A belt drives the upright weapon shaft of a combat robot. You have the large pulley; one is needed a year.

Heights are from the end washer it sits on. The shaft is 20 mm with a 6 x 6 x 20 key (2.8 mm deep in the hub). A spacer bears on the hub at height 23. A fixed deck begins at 20, with a 37 mm hole round the shaft. Four screw heads hang 6 mm below it, 33 mm from the axis. Two 20 mm pillars stand 91 mm from the axis. Beside the rim, the corners of two batteries come within 80.5 mm of the axis.

The belt has six PJ ribs (pitch 2.34 mm, 40 degree grooves), with its middle at height 9. It comes from a 30 mm pulley at 3,000 rpm, and the shaft must turn at 600. Peak torque is 12 N m. Every gram counts towards a class limit.

The speeds ask for 5:1, so the rim is 150 mm across. That leaves 6 mm to the pillars and 5.5 mm to the batteries, enough for the belt's back. At 12 N m the belt pulls with only 12 / 0.075 = 160 N, so aluminium 6061-T6 will do, turned from bar and black anodised.

The rim is 18 mm wide, 2 mm under the deck, with six grooves 2 mm deep. Behind them 6 mm of metal is left. A 6 mm web joins rim and hub, 8 mm below the deck's screw heads, and six 26 mm holes take out another 50 g.

The hub is 34 mm across and 23 mm long. It rises into the deck's hole with 1.5 mm clear all round and meets the spacer. The keyway is broached right through. The key presses on it with 1,200 N. Its straight sides are 14 mm long and stand 2.5 mm out of the shaft, so that is about 34 MPa.

CAD program (FreeCAD, mm):

```python
"""Weapon pulley."""

import math
import FreeCAD as App
import Part
from FreeCAD import Vector

LEAD_IN = 0.5
MAIN_BEARING = (20, 42, 12, 27)  # 6004: bore, outside, width, inner ring
SHAFT_D = MAIN_BEARING[0]
MAIN_KEY = (6, 20, 3.5, 2.8)  # DIN 6885 A: width, length, depth in shaft and in hub
RIBS, RIB_PITCH, RIB_ANGLE, GROOVE_DEPTH, GROOVE_ROOT = 6, 2.34, 40, 2, 0.44  # ISO 9982 PJ
PULLEY_D = 150
PULLEY_W = 18
PULLEY_HUB_D, PULLEY_HUB_L, PULLEY_WEB, PULLEY_RIM_D = 34, 23, 6, 134  # the hub runs clear in the deck's bore
PULLEY_HOLES, PULLEY_HOLE_D, PULLEY_HOLE_PCD = 6, 26, 100
RIB_ZS = [PULLEY_W / 2 + (k - (RIBS - 1) / 2) * RIB_PITCH for k in range(RIBS)]


def tan(degrees):
    return math.tan(math.radians(degrees))


def section(points):
    """Half of a turned piece's section, from its corners as (radius, z)."""
    corners = [Vector(x, 0, z) for x, z in points]
    return Part.Face(Part.makePolygon(corners + corners[:1]))


def keyway(key, bore, length):
    """The broached way for that key in a hub from z = 0."""
    return Part.makeBox(bore / 2 + key[3], key[0], length, Vector(0, -key[0] / 2, 0))


def rib_line(r, depth):
    """The corners (radius, z) of the belt's ribs, or of their grooves in a rim of radius r."""
    top = GROOVE_ROOT / 2 + GROOVE_DEPTH * tan(RIB_ANGLE / 2)
    tip = top - depth * tan(RIB_ANGLE / 2)
    return [point for z in RIB_ZS for point in ((r, z - top), (r - depth, z - tip), (r - depth, z + tip), (r, z + top))]


r, bore = PULLEY_D / 2, SHAFT_D / 2
way = keyway(MAIN_KEY, SHAFT_D, PULLEY_HUB_L)
pulley = section([(bore, 0), (r, 0), *rib_line(r, GROOVE_DEPTH), (r, PULLEY_W), (PULLEY_RIM_D / 2, PULLEY_W), (PULLEY_RIM_D / 2, PULLEY_WEB),
                  (PULLEY_HUB_D / 2, PULLEY_WEB), (PULLEY_HUB_D / 2, PULLEY_HUB_L), (bore + LEAD_IN, PULLEY_HUB_L),
                  (bore, PULLEY_HUB_L - LEAD_IN)]).revolve(Vector(0, 0, 0), Vector(0, 0, 1), 360)
hole = Part.makeCylinder(PULLEY_HOLE_D / 2, PULLEY_W, Vector(PULLEY_HOLE_PCD / 2, 0, 0))
holes = [hole.rotated(Vector(0, 0, 0), Vector(0, 0, 1), k * 360 / PULLEY_HOLES) for k in range(PULLEY_HOLES)]
pulley = pulley.cut(holes).cut(way)

result = pulley
Part.show(result)
```
